Background: the frame under a welding table's holed top is closed at each end by a cross member, welded between the two side rails.

Requirements, from the middle of the member and the underside of the top:
- The side rails are angles. Their upright inner faces are 534 mm apart. Their 3 mm flanges lie against the top, reach 27 mm inward from those faces, and have a 5 mm root radius.
- This member also lies against the top and takes M6 screws at ±203.2 mm, with 14.2 mm flange nuts below. Allow 1 mm of welding scatter.
- Lines of 16 mm tool holes run 25.4 mm to either side of the screws and stay open.
- Somebody leaning on the table's end can put 600 N on its middle.
- 4,000 are needed a year, for dry indoor use.

Both this member and the side rails want to lie against the top, so one of them has to give way at the corners. This one is coped: 27 mm long and 9 mm deep at each end. That passes the 3 mm flange and the 5 mm root with 1 mm to spare, and leaves 21 mm of upright to weld to the side rail.

The section is S355 angle, 30 x 30 x 3, sawn to 534 mm. Its 30 mm flange fits the 34.8 mm strip between the tool holes. With 600 N in the middle, 600 x 534 / 4 = 80 N·m over about 680 mm³ gives some 118 MPa.

Two 9 mm holes, 16 mm from the heel, let the M6 screws find their place after welding and keep the nut flanges off the root.

The part in FreeCAD (millimetres):

```python
"""End rail, drawn upside down: z = 0 is the underside of the top, and z points down from it."""

import FreeCAD as App
import Part
from FreeCAD import Vector

GRID = 50.8
ANGLE = 30
ANGLE_T, GAUGE = 3, 16  # the gauge runs from the heel to the screws
ROOT_R = 5  # EN 10056 root of the rolled angle: the copes clear it, the rails are drawn without it
RAIL_HOLE = 9  # the welded frame floats on its screws, under flange nuts
SIDE_Y = 5 * GRID
END_SCREWS = (-4 * GRID, 4 * GRID)
CROSS_L = 2 * (SIDE_Y + GAUGE - ANGLE_T)  # the end rail reaches the side rails' uprights
COPE_L, COPE_DEPTH = ANGLE - ANGLE_T, ANGLE_T + ROOT_R + 1


def drilled_angle(length, screws):
    """Along x, the heel on the axis; the drilled flange lies on z = 0."""
    points = [
        (0, 0),
        (ANGLE, 0),
        (ANGLE, ANGLE_T),
        (ANGLE_T, ANGLE_T),
        (ANGLE_T, ANGLE),
        (0, ANGLE),
        (0, 0),
    ]
    profile = Part.Face(Part.makePolygon([Vector(-length / 2, y, z) for y, z in points]))
    rail = profile.extrude(Vector(length, 0, 0))
    holes = [Part.makeCylinder(RAIL_HOLE / 2, ANGLE_T + 2, Vector(x, GAUGE, -1)) for x in screws]
    return rail.cut(holes)


member = drilled_angle(CROSS_L, END_SCREWS)

copes = [
    Part.makeBox(COPE_L, 2 * ANGLE, COPE_DEPTH, Vector(x, -ANGLE, 0))
    for x in (-CROSS_L / 2, CROSS_L / 2 - COPE_L)
]
cross = member.cut(copes)

result = cross
Part.show(result)
```
